A lid switch works through a steel plunger, which the lid pushes down. This part holds the switch under the plunger and carries the plunger's return spring.

- Datum: a shoulder inside the chamber's body, facing down, at the top of a 19 mm bore that is open below. Above the shoulder is an M12 x 1 thread, drilled 13 mm deep, then a 10 mm bore.
- Switch: inductive, M8 x 1, 24 mm long, range 1.5 mm, flush type. Its face must stand 6 mm below the shoulder. It is adjusted and locked with a nut from below.
- Plunger: its tail is 6.6 mm thick and comes down to 1.15 mm from the switch's face. Nothing else may trip the switch.
- Spring: 9 mm outside, 7 mm inside; it stands 13 mm above the shoulder and presses with up to 29 N.
- Body temperature: about 65 °C.
- 150 a year.

An inductive switch sees any metal in front of its face, and this part surrounds exactly that space. It therefore has to be plastic. PEEK keeps its threads at 65 °C under a steady 29 N, and it turns well from bar.

A 7 mm bore runs right through and gives the plunger's tail 0.2 mm all round. From below it is opened for the M8 x 1 thread up to 4 mm under the shoulder. The switch's face can thus sit at its 6 mm. The thread would let it go 2 mm further up, but with the lid shut the plunger's tail stands 1.15 mm over the face, so the switch must be raised by less than that, or the tail strikes it.

The M12 x 1 thread is 10 mm long. Above it, a plain nose of 9.8 mm ends 13 mm over the shoulder and gives the spring a flat ring to stand on.

The head is a 13 mm hexagon, 18 mm long. Its corners measure 15 mm, so a thin socket still fits round it in the 19 mm bore. The length gives the switch 12 mm of thread.

CAD program (CadQuery, mm):

```python
"""Plunger bush."""

from math import sqrt
import cadquery as cq

PLUNGER_BUSH_Z = 50
PLUNGER_BORE = 10
BUSH_THREAD_D = 12
BUSH_THREAD_L = 10
BUSH_L = 13
BUSH_BORE = 7
BUSH_HEAD = (13, 18)
SWITCH_D = 8
LID_SWITCH_Z = 44


def threaded_end(d, shoulder, tip, pitch):
    """The profile of a male thread, from the relief at its shoulder to the chamfer at its tip."""
    root, step = d / 2 - 0.75 * pitch, pitch if tip > shoulder else -pitch
    return [(root, shoulder), (root, shoulder + 1.5 * step), (d / 2, shoulder + 2.25 * step), (d / 2, tip - 0.75 * step), (root, tip)]


(across, head), nose = BUSH_HEAD, PLUNGER_BORE / 2 - 0.1

shank = (
    cq.Workplane("XZ")
    .polyline([(0, 0), *threaded_end(BUSH_THREAD_D, 0, BUSH_THREAD_L, 1), (nose, BUSH_THREAD_L + 1), (nose, BUSH_L), (0, BUSH_L)])
    .close()
    .revolve(360, (0, 0), (0, 1))
)

bush = (
    cq.Workplane("XY", origin=(0, 0, -head))
    .transformed(rotate=(0, 0, 30))
    .polygon(6, 2 * across / sqrt(3))
    .extrude(head)
    .union(shank)
    .faces("<Z")
    .workplane(origin=(0, 0, -head))
    .cboreHole(BUSH_BORE, SWITCH_D, head + LID_SWITCH_Z - PLUNGER_BUSH_Z + 2)
)

result = bush
```
